Arcs of up to 25 kA in a vacuum interrupter give off metal vapour, which has to condense on a shield before it coats the alumina tube and makes it conduct. The tube's bore is 90 mm, with a square-flanked rib inside, 8 mm high and 79.8 mm in bore, its edges chamfered by 0.8 mm, that must hold the shield; measured upward from the rib's middle, the open contacts, 62 mm across, face each other at -0.5 and +11 mm, and cups at the tube's ends leave free the room from -60 to +54 mm. The upper contact is put in from above after the shield, the whole is then heated to 800 °C, and in service the shield, insulated from both contacts, bears its own weight and the shocks of 25,000 operations; 6,000 a year are required.

Vapour flies outward from the gap, so the shield reaches about 33 mm past it at both ends, 78 mm in all. Round the contacts it is at least 77 mm inside, 7.5 mm from them.

It is spun from stainless steel 304L with a 1 mm wall, which stands the furnace and the vacuum, and is electropolished.

The upper part is 87 mm wide and rests with a shoulder on the rib. The skirt below, 79 mm wide, slips through the rib. Then a bead, also 87 mm across, is rolled out under it. It can't be formed earlier, as it wouldn't pass the 79.8 mm bore.

At 800 °C the skirt outgrows the rib by 0.0000105 x 780 x 79 = 0.65 mm. The play of 0.8 mm takes that up, and shoulder and bead slide on the flat flanks, so nothing wedges the ceramic apart.

The upper end turns in to a 70 mm hole, through which the contact passes with 4 mm all round.

CAD program (CadQuery, mm):

```python
"""Vapour shield. Its shoulder lies on the ceramic's rib, and a bead is rolled out under the rib once it is in.

Drawn upside down: z runs down from the turned-in upper end, and the rib's middle is at z = 44.
SHIELD_SEAT (the rib's middle) and SHIELD_TOP are heights in the breaker."""

from math import radians, tan
import cadquery as cq

SIDES = (-1, 1)
SHIELD_D, SHIELD_T, SHIELD_SEAT, SHIELD_SEAT_H = 79, 1, 402, 8
SHIELD_TOP, SHIELD_L, SHIELD_HOLE, SHIELD_BEND, SHIELD_BEAD = 446, 78, 70, 3, (4, 5)  # the bead is high and long
SHIELD_SPUN_L = SHIELD_L + 8  # rolling the bead draws the skirt in


def outline(*corners):
    """A closed outline; a third number rounds that corner."""
    points = [c[:2] for c in corners]
    sketch = cq.Sketch().polygon(points + points[:1])
    for u, v, radius in (c for c in corners if len(c) == 3):
        sketch = sketch.vertices(cq.selectors.NearestToPointSelector((u, v, 0))).fillet(radius).reset()
    return sketch


def shield_wall(inset, beaded):
    """Corners of the vapour shield's outside, or of its inside, from its turned-in end."""
    r, (high, long), slant = SHIELD_D / 2 - inset, SHIELD_BEAD, inset * tan(radians(22.5))
    over, under = (SHIELD_TOP - SHIELD_SEAT + s * (SHIELD_SEAT_H / 2 + inset) for s in SIDES)
    crest, hollow, end = 2 * SHIELD_T - inset, SHIELD_T + inset, under + long - inset - slant
    shoulder = [(r + high, over, crest), (r, over, hollow)]
    bead = [(r, under, hollow), (r + high, under, crest), (r + high, end, crest), (r, end + high, hollow)]
    return [(SHIELD_HOLE / 2, inset), (r + high, inset, SHIELD_BEND + SHIELD_T - inset), *shoulder, *bead * beaded, (r, SHIELD_L if beaded else SHIELD_SPUN_L)]


beaded = True

half_section = outline(*shield_wall(0, beaded), *shield_wall(SHIELD_T, beaded)[::-1])

result = cq.Workplane("XZ").placeSketch(half_section).revolve(360, (0, 0, 0), (0, 1, 0))
```
